A toy engine's cylinder rocks about 12 degrees on this part, 1,000 times a minute, while a spring pulls its lapped face against a fixed block. On the cylinder's side of the joint face there is an M2.5 thread 4 mm deep; on the other side come a 6 mm recess 1.3 mm deep, a 3 mm hole through to 6.5 mm, and a plate with a 3.4 mm hole out to 8 mm. On the plate sits a spring of 3.6 mm bore, 8 mm long when free and 4.5 mm when set to 6.9 N by two thin M2.5 nuts, each at most 1.6 mm thick. Steam pushes sideways with up to 9.5 N, amid oil and wet steam at 120 C. Yearly need: 1,000.

The pin must stand square to the lapped face, and a short thread alone would not ensure that. So a 5 mm collar, 1 mm thick, seats on the face and hides in the recess. The thread enters 3.5 mm, with a 1.9 mm relief under the collar so that it can seat.

That neck is the weakest section. If the pin bears only at the far end of its hole, 9.5 N x 7.5 mm / 0.67 mm³ gives about 106 MPa, and the spring's pull adds 2 MPa, which 303 stainless bears. It also resists the wet steam, and turns well from bar.

The bearing part is 2.95 mm in the 3 mm hole and runs to 9 mm. From there M2.5 continues to 19.5 mm: with the spring free at 16 mm, both nuts can be started before they compress it.

The model, in CadQuery:

```python
"""Pivot pin."""

import cadquery as cq

BREAK = 0.3  # chamfer of turned edges
PIVOT_THREAD, PIVOT_L = 2.5, 19.5
PIVOT_D = 2.95
PIVOT_PLAIN = 9
PIVOT_IN, PIVOT_COLLAR_D, PIVOT_COLLAR_T = 3.5, 5, 1  # screwed in after lapping; the collar squares it on the face
PIVOT_NECK_D, PIVOT_NECK_W = 1.9, 1  # thread relief


def groove(z, diameter, width):
    """A ring that cuts a groove, from z downward."""
    return cq.Workplane("XY", origin=(0, 0, z)).circle(1.5 * diameter).circle(diameter / 2).extrude(-width)


pin = (
    cq.Workplane("XY", origin=(0, 0, -PIVOT_IN))
    .circle(PIVOT_THREAD / 2)
    .extrude(PIVOT_IN + PIVOT_L)
    .edges("%CIRCLE")
    .chamfer(BREAK)
    .cut(groove(0, PIVOT_NECK_D, PIVOT_NECK_W))
    .union(cq.Workplane("XY").circle(PIVOT_D / 2).extrude(PIVOT_PLAIN))
    .union(cq.Workplane("XY").circle(PIVOT_COLLAR_D / 2).extrude(PIVOT_COLLAR_T))
)

result = pin
```
